- Holds four pins at one end of a floor-laid sensing cable and receives a mating plug. Datum: the plane where the plug's nose stops; plus is towards the plug.
- Nose: 12.6 mm across, 12.3 long. Keys 0.6 high start 1 mm behind its face: 2.6 wide at 0°, 1.3 wide at 105, 140, 215 and 265°, clockwise looking in. Turned wrong, it must not reach the pins.
- Plug's ring: two lugs, crests at 16 mm diameter, middles at +5.5 when home. Thread 17.4/15.6 mm, two-start, right-hand, 6.35 lead. It must stay tight.
- Pins: 5.6 mm circle, every 90° from 0°; tips +9.1, shanks 2.0, collars' fronts −3.0.
- O-ring 9 × 1.5 against the nose, squeezed 10 to 30%.
- Retainer: 11.1 mm disc, face at −7.9; barbs at 90 and 270°, 2.7 wide, −13.3 to −14.9.
- Heat-shrink boot, 18 mm bore, pulls 150 N.
- 75 °C, V-0; 20,000 a year.

The thread, the seal and the boot's grip all need a stiff body, so this is a moulding in 30% glass-filled V-0 nylon 6. The mould halves part along the axis to free the thread, and a core draws out of each end.

The shroud's bore is 13.0 mm at the rim, 0.2 mm a side over the nose, with 0.6° of draft. The rim stands at +12.1, so a wrongly turned nose stops at +11.1, 2 mm short of the pins. Two detents in the thread grooves rise to 16.4 mm diameter; each lug springs 0.2 mm over one and rests behind it.

The floor is 3 mm thick, with 2.1 mm holes that stop the collars. Round its 9.2 mm boss runs a groove 1.2 mm deep, which gives the O-ring 20% squeeze.

Behind is an 11.3 mm cup with two latch windows. Outside, three grooves 0.5 mm deep give the boot about 65 mm² to pull on, after what the windows cut away, or 2.3 MPa at 150 N.

The part in CadQuery (millimetres):

```python
"""Pin housing: z = 0 on the front of its flange, 1.1 above the brief's datum, where the plug's nose stops."""

from math import cos, radians, sin, tan
import cadquery as cq

WIRES = {0: "black", 90: "red", 180: "black", 270: "yellow"}  # by the angle of their pins
CONTACT_R = 2.8
NOSE_D, NOSE_L = 12.6, 12.3
KEYS = {0: 2.6, **dict.fromkeys((105, 140, 215, 265), 1.3)}  # angle: width; the five-key pattern of MIL-DTL-26482
KEY_H = 0.6
THREAD_D, ROOT_D, LEAD, STARTS = 17.4, 15.6, 6.35, 2  # right-hand, 1/4 in lead; the ring couples in 1.1 turns
GROOVE_W, FLANK = 1.1, 25  # width at the root, and slope of the flanks
DETENT_AT, DETENT_Z, DETENT_H, DETENT_D = 145, 4.7, 0.4, 2  # each lug springs 0.2 over one, which keeps the ring done up
PLAY, FIT, SLACK, DRAFT, EDGE, ROUND = 0.2, 0.1, 0.05, 0.6, 0.4, 0.2
BACK_D, CUP_D = 15, 11.3
GRIPS, GRIP_W, GRIP_DEPTH = 3, 1, 0.5  # grooves into which the boot shrinks, so that it carries the cable's pull
RETAINER_L = 7
ARM_W = 3
BARB_L = 1.6
SHROUD_L, NECK_L = 11, 2.2
FLANGE_D, FLANGE_FLATS, FLANGE_T = 22, 19.6, 2.4
FLOOR_Z, FLOOR_T = SHROUD_L - NOSE_L + PLAY, 3  # the mating nose stops on the floor
SEAL_D = 9
SEAL_DEPTH = 1.2
PIN_ROOT_D, RECESS_D, PIN_BACK = 16, 10, -19
SHANK_D = 2
COLLAR_T = 0.8
BARREL_L = 4
PIN_SEAT = FLOOR_Z - FLOOR_T
PIN_END = PIN_SEAT - COLLAR_T - BARREL_L
PIN_CUP = PIN_END - FIT
RING_BORE = 18.6


def polar(radius, angle, z=0):
    return cq.Vector(radius * cos(radians(angle)), radius * sin(radians(angle)), z)


def slope(angle):
    return tan(radians(angle))


CONTACTS = {a: polar(CONTACT_R, a) for a in WIRES}


def turned(outline):
    """Revolves an outline of (radius, z) about the axis; a third number rounds that corner."""
    points = [corner[:2] for corner in outline]
    half = cq.Sketch().polygon(points + points[:1])
    for r, z, rounding in (corner for corner in outline if len(corner) == 3):
        half = half.reset().vertices(cq.selectors.NearestToPointSelector((r, z, 0))).fillet(rounding)
    return cq.Workplane("XZ").placeSketch(half.reset()).revolve()


def thread(z):
    """One turn of the groove of one start, rising from height z on the x axis."""
    inner, outer = ROOT_D / 2, RING_BORE / 2 + FIT
    low, high = (GROOVE_W / 2 + (r - ROOT_D / 2) * slope(FLANK) for r in (inner, outer))
    section = cq.Wire.makePolygon(
        [cq.Vector(inner, 0, z - low), cq.Vector(outer, 0, z - high), cq.Vector(outer, 0, z + high), cq.Vector(inner, 0, z + low)],
        close=True,
    )
    path = cq.Wire.makeHelix(LEAD, LEAD, inner, cq.Vector(0, 0, z))
    return cq.Workplane(obj=cq.Solid.sweep(section, [], path, True, True))


def barrel(back):
    """Outline of a housing's rear, with the grooves for its boot."""
    crest, root = BACK_D / 2, BACK_D / 2 - GRIP_DEPTH
    fronts = [back + 2 * GRIP_W * i for i in range(GRIPS, 0, -1)]
    return [corner for z in fronts for corner in ((crest, z), (root, z), (root, z - GRIP_W), (crest, z - GRIP_W))] + [(crest, back)]


def cup(floor, back):
    """Outline of the hollow in a housing's rear, down to the retainer's seat."""
    return [(CUP_D / 2 + (floor - back) * slope(DRAFT), back), (CUP_D / 2, floor)]


def latch_windows(floor):
    """The retainer's barbs spring out into these, under the boot."""
    return (
        cq.Workplane("XY", origin=(0, 0, floor - RETAINER_L - FIT))
        .box(ARM_W, 2 * BACK_D, BARB_L, centered=(True, True, False))
    )


mouth, neck, groove = NOSE_D / 2 + PLAY, ROOT_D / 2 - SLACK, FLOOR_Z - SEAL_DEPTH
lean = (FLANGE_D - ROOT_D) / 2 * slope(2)

band = turned([(0, NECK_L), (neck, NECK_L), (THREAD_D / 2, NECK_L + EDGE), (THREAD_D / 2, SHROUD_L - 2 * EDGE), (ROOT_D / 2 + PLAY, SHROUD_L), (0, SHROUD_L)])
for turn in (-1, 0, 1):
    start = thread(DETENT_Z + LEAD * (turn - DETENT_AT / 360))
    for i in range(STARTS):
        band = band.cut(start.rotate((0, 0, 0), (0, 0, 1), 360 * i / STARTS))

detents = (
    cq.Workplane("XY", origin=(0, 0, DETENT_Z - LEAD / STARTS / 2))
    .polarArray(ROOT_D / 2 + DETENT_H - DETENT_D / 2, DETENT_AT, 360, STARTS)
    .circle(DETENT_D / 2)
    .extrude(LEAD / STARTS)
)

housing = (
    turned([(0, NECK_L), (neck, NECK_L), (neck, 0, EDGE), (FLANGE_D / 2, -lean, ROUND), (FLANGE_D / 2, lean - FLANGE_T, ROUND), (PIN_ROOT_D / 2, -FLANGE_T, ROUND),
            *barrel(PIN_BACK), *cup(PIN_CUP, PIN_BACK), (RECESS_D / 2, PIN_CUP), (RECESS_D / 2 - FIT, PIN_SEAT, EDGE), (0, PIN_SEAT)])
    .intersect(cq.Workplane("XY").box(2 * FLANGE_D, FLANGE_FLATS, -4 * PIN_BACK))
    .union(band)
    .union(detents)
    .cut(turned([(0, FLOOR_Z), (SEAL_D / 2 + FIT, FLOOR_Z, ROUND), (SEAL_D / 2 + FIT, groove, ROUND), (mouth - (SHROUD_L - groove) * slope(DRAFT), groove, ROUND),
                 (mouth, SHROUD_L), (0, SHROUD_L)]))
)

for angle, width in KEYS.items():
    keyway = (
        cq.Workplane(cq.Plane(origin=polar(mouth, -angle, SHROUD_L), xDir=polar(1, -angle), normal=(0, 0, -1)))
        .rect(2 * (KEY_H - FIT), width + 2 * PLAY)
        .extrude(SHROUD_L - FLOOR_Z, taper=DRAFT)
    )
    housing = housing.cut(keyway)

holes = (
    cq.Workplane("XY", origin=(0, 0, PIN_BACK))
    .pushPoints(list(CONTACTS.values()))
    .circle(SHANK_D / 2 + SLACK)
    .extrude(SHROUD_L - PIN_BACK)
)
housing = housing.cut(holes).cut(latch_windows(PIN_CUP))

result = housing
```
